Whoever walks with this feed mixer steers it by a long tiller, with one or both hands on a bar at its end. Design that bar.

Datum: the middle of the bar, where it meets the tiller head.
- The head ends in a stainless plate edge, 70 mm wide and 6 mm thick, centred on the datum.
- Two bought rubber grips, 132 mm long, push onto the ends. They fit 22 mm tube and need 128 mm of straight.
- There must be room for two gloved hands beside the head.
- The driver may lean on one grip with 600 N.
- Wet gloves, ammonia and daily use, with no coating that wears off in the hand.
- One per machine.

Gloves and ammonia rule out paint, so the bar is stainless 304 tube, 22 x 2 mm to suit the grips.

It has two bends. The straight middle is about 99 mm long and lies against the 70 mm plate edge with room to weld at both ends. Each arm is then swept back by 16° on a 60 mm radius, wide enough to bend this tube without creasing it. After the bend about 141 mm stay straight, so the grip's 128 mm slide on fully. The ends stand 404 mm apart.

With 600 N on the middle of one grip, the lever to the edge of the plate is about 108 mm. That makes 65 N m, or 112 MPa in the tube, roughly half the yield of 304.

CAD program (FreeCAD, mm):

```python
"""Handlebar."""

import math
import FreeCAD as App
import Part
from FreeCAD import Vector


def sin(a): return math.sin(math.radians(a))


def cos(a): return math.cos(math.radians(a))


BAR_D = 22
BAR_WALL = 2
BAR_KNEE = 58
BAR_SWEEP = 16
BAR_ARM = 150
BAR_BEND = 60

BAR_END = (BAR_KNEE + BAR_ARM * cos(BAR_SWEEP), -BAR_ARM * sin(BAR_SWEEP))

# Right-hand bend: start, middle and end of the arc
tangent = BAR_BEND * math.tan(math.radians(BAR_SWEEP / 2))
bend_x = BAR_KNEE - tangent
bend = [
    Vector(bend_x + BAR_BEND * sin(a), BAR_BEND * (cos(a) - 1), 0)
    for a in (0, BAR_SWEEP / 2, BAR_SWEEP)
]
left_bend = [Vector(-p.x, p.y, 0) for p in reversed(bend)]

start = Vector(-BAR_END[0], BAR_END[1], 0)
end = Vector(BAR_END[0], BAR_END[1], 0)

path = Part.Wire([
    Part.LineSegment(start, left_bend[0]).toShape(),
    Part.Arc(*left_bend).toShape(),
    Part.LineSegment(left_bend[2], bend[0]).toShape(),
    Part.Arc(*bend).toShape(),
    Part.LineSegment(bend[2], end).toShape(),
])


def rod(diameter):
    circle = Part.makeCircle(diameter / 2, start, Vector(cos(BAR_SWEEP), sin(BAR_SWEEP), 0))
    return path.makePipeShell([Part.Wire([circle])], True, False)


result = rod(BAR_D).cut(rod(BAR_D - 2 * BAR_WALL))
Part.show(result)
```
